- Slides upright in a cassette wall. Standing, the table holds its foot at y = 0 and 13 frames pass; lifted, it falls 6.35 and bars them all.
- Datum: channel middle x = 0 (rear positive), wall underside y = 0, outer face z = 0.
- Channel: 13 wide, floor z = 2, lower end y = 6.5 with R2.5 corners. Below it, a foot pocket 13 wide, z = 2 to 8.25, corners R1.6.
- Frame grooves: 4.84 high, first from y = 12.5, pitch 12.7, floors z = 4.4, ribs to z = 12.
- Frames: 1.2 thick, rim radius 148 with flats 276 apart, centred at x = 80.8, z = 143.25 when home; sometimes 8 short.
- Shoulder screw at y = 174: M3 x 0.5, 4.4 shoulder seated at z = 4.1. It allows 0.6 upward.
- Cover from y = 179.5, open to z = 5.7. Ceiling y = 198.65.
- Frames push forward with 28 N. No grease. 1,000 yearly.

It falls by its own 0.45 N, so free running decides most sizes. I mill it from 6061-T6 and anodise it. It is 12.7 wide in the 13 channel and stands 0.1 off the floor.

Gaps of 5.24 leave 0.2 above and below each groove. Foot and gaps are cut from one zero, so the teeth stand level with the ribs.

The teeth reach 3 mm past the ribs, where their square rear faces stand 0.54 ahead of a seated rim. A bevel below each face slips off a rim that it just overlaps. The outer 6.5 of each underside is rebated by 1.2: if tips land on a frame left short, the roots still bar every slot.

The foot is 10 x 6 to suit its pocket, and tapers out above the channel's round corners. Above y = 178.5 only a 2.2 spine continues past the cover, ending at 198. The screw sits in the thick top tooth, in a 4.5 counterbore.

The part in CadQuery (millimetres):

```python
"""Lock comb. Its back is at z = 0, its foot at y = 0, and its stop faces look toward +x."""

import cadquery as cq

HEIGHT = 205
WALL = 12
SLOTS, PITCH, FIRST = 13, 12.7, 12.5
GROOVE, GROOVE_DEPTH = 4.84, 7.6
WEB = WALL - GROOVE_DEPTH
LEVELS = [FIRST + GROOVE / 2 + i * PITCH for i in range(SLOTS)]
M3 = 3
LEDGE = 179.5
CHANNEL_W = 13
CHANNEL_DEPTH = 10
COMB_H = 198
BACK_WALL = WALL - CHANNEL_DEPTH
COMB_PLAY = 0.1
SIDE_PLAY = 0.15
COVER_RELIEF = 1
TOOTH_PROUD = 3  # of the ribs: the teeth fall 0.54 ahead of a seated rim
REBATE, REBATE_DEPTH = 1.2, 6.5  # under each tip: if the tips land on a frame that is up to 10 short of home, the roots still bar every slot
TOOTH_RELIEF, TOOTH_FLARE = 0.2, (3, 1)
TOOTH_BEVEL = (1.5, 0.7)  # below the square stop face: it slips off a rim that it just overlaps
COMB_W, COMB_BACK = CHANNEL_W - 2 * SIDE_PLAY, BACK_WALL + COMB_PLAY
COMB_T, SPINE, COMB_GAP = WALL + TOOTH_PROUD - COMB_BACK, WEB - COMB_PLAY - COMB_BACK, GROOVE + 2 * TOOTH_RELIEF
FOOT_W, FOOT_T, FOOT_TAPER, FOOT_H = 10, 6, 2.5, LEVELS[0] + COMB_GAP / 2
LOCK_SCREW_Z = 174
SEAT_D = 4.5
SEAT = 2
LOCK_HOLE = 9.5


def comb_gap(rebate=0):
    """A gap's outline about its middle, from the front and back to it, run out past the comb's sides."""
    (run, rise), (nib, lift) = TOOTH_FLARE, TOOTH_BEVEL
    side, low, high = COMB_W / 2, -COMB_GAP / 2, COMB_GAP / 2 + rebate
    return [(-side - run, low - 2 * rise), (run - side, low), (side - run, low), (side + run, low - 2 * rise),
            (side + 2 * nib, high + 3 * lift), (side - nib, high), (run - side, high), (-side - run, high + 2 * rise)]


half = [(FOOT_W / 2, 0), (FOOT_W / 2, FOOT_H - FOOT_TAPER), (COMB_W / 2, FOOT_H), (COMB_W / 2, COMB_H)]
comb = cq.Workplane("XY").polyline(half + [(-x, y) for x, y in reversed(half)]).close().extrude(COMB_T)

for floor, rebate in ((SPINE, 0), (COMB_T - REBATE_DEPTH, REBATE)):
    gaps = cq.Workplane("XY").workplane(offset=floor)
    for level in LEVELS:
        gaps = gaps.polyline([(x, y + level) for x, y in comb_gap(rebate)]).close()
    comb = comb.cut(gaps.extrude(COMB_T))

comb = comb.cut(
    cq.Workplane("XY", origin=(0, 0, FOOT_T)).box(COMB_W, 2 * LEVELS[0], COMB_T, centered=(True, True, False))
)
comb = comb.cut(  # only the spine passes the cover
    cq.Workplane("XY", origin=(0, LEDGE - COVER_RELIEF, SPINE)).box(COMB_W, HEIGHT, COMB_T, centered=(True, False, False))
)
comb = comb.faces("<Z").workplane(origin=(0, LOCK_SCREW_Z, 0)).cboreHole(M3, SEAT_D, SEAT, LOCK_HOLE)

result = comb
```
